The tail panels of a drone pull off for transport. The inner end of each panel needs a rib that ties skins, spar and locating pin together and holds the electrical plug. y is measured aft from the panel's datum; everything is centred on the chord plane.

- At this rib the leading edge is at y = 14 and the trailing edge at y = 178; the section is symmetric, 11% thick. Skins are 1.1 mm ASA.
- Spar: carbon tube, 8 mm, at y = 62. It is fixed to the panel here and nowhere else.
- Locating pin: 6 mm, at y = 122, with a head on the outboard side.
- Plug: 11 × 5 mm, at y = 92, facing inboard.
- Twist from about 19 N of tail lift puts some 17 N across the pin.
- Outdoors, damp; 200 a year.

Everything that crosses the joint passes through this one plate, so their positions relative to each other matter more than strength. Cutting all the holes in one laser pass fixes them together. The plate is 3 mm birch plywood, varnished except where it is glued.

The spar and pin holes are 8.1 and 6.1 mm, close fits with a thin glue line. Since the spar is held only here, the skins can grow outward from this rib in the heat. The plug sits in an opening of 11.2 × 5.2 mm between the two, on the chord plane.

The web follows the skins' inner faces from 4 mm behind the leading edge to 22 mm ahead of the trailing edge. It is thinnest round the pin, with about 2.5 mm of wood above and below. For 17 N that is enough, and the skins are bonded along both edges. A slot of 20 × 7 mm lies ahead of the spar.

CAD program (CadQuery, mm):

```python
"""Tail root rib, lying flat: the brief's y runs along X from the same datum, the chord plane is Y = 0, and the thickness runs along Z."""

import math
import cadquery as cq

FOIL_SKIN = 1.1
PLY = 3
BOND, FOIL_BOND = 0.15, 0.19  # glue line under the fuselage's skin, and under those of wing and tail
FIT = 0.1  # glue line round the plug; round the spar and the pin it is half of this
WITHIN = FOIL_SKIN + FOIL_BOND

# The tail in its own frame: x along the span, y along the chord, z normal to it
SWEEP = 0.243  # of the leading edge, mm a mm
CHORD = 177  # at x = 0
RAKE = 0.018  # of the trailing edge, mm a mm
FOIL_THICKNESS = 0.11
SPAR = (62, 0, 8)  # y, z, diameter
PIN = (122, 0, 6)  # y, z, diameter
PLUG = (92, 0, 11, 5)  # y, z, width, height

x = 55.5
slot = (32, 52, 7)
nose = 4

thin = x + PLY / 2
leading = SWEEP * thin
trailing = CHORD + RAKE * thin
fore, aft = leading + nose, trailing - 22


def ordinate(share):
    """A symmetric NACA four-digit section with a blunt trailing edge."""
    half = 5 * FOIL_THICKNESS * (0.2969 * share**0.5 - 0.126 * share - 0.3516 * share**2 + 0.2843 * share**3 - 0.1036 * share**4)
    return half * (trailing - leading) + (FOIL_SKIN + BOND) * share


def height(y, inset):
    """The surface's height at y, less the inset measured square to the surface."""
    chord = trailing - leading
    share = (y - leading) / chord
    here, on = ordinate(share), ordinate(share + 1e-4)
    return here - inset * math.hypot(1, (on - here) / (1e-4 * chord))


stations = [fore + (aft - fore) * (k / 14) ** 1.5 for k in range(15)]
upper = [(y, height(y, WITHIN)) for y in stations]
lower = [(y, -z) for y, z in upper]
parameters = list(range(len(stations)))

y0, y1, high = slot

result = (
    cq.Workplane("XY", origin=(0, 0, -PLY / 2))
    .spline(upper, parameters=parameters)
    .lineTo(*lower[-1])
    .spline(lower[::-1], parameters=parameters)
    .close()
    .moveTo(SPAR[0], SPAR[1])
    .circle(SPAR[2] / 2 + FIT / 2)
    .moveTo(PIN[0], PIN[1])
    .circle(PIN[2] / 2 + FIT / 2)
    .moveTo((y0 + y1) / 2, 0)
    .slot2D(y1 - y0, high)
    .moveTo(PLUG[0], PLUG[1])
    .rect(PLUG[2] + 2 * FIT, PLUG[3] + 2 * FIT)
    .extrude(PLY)
)
```
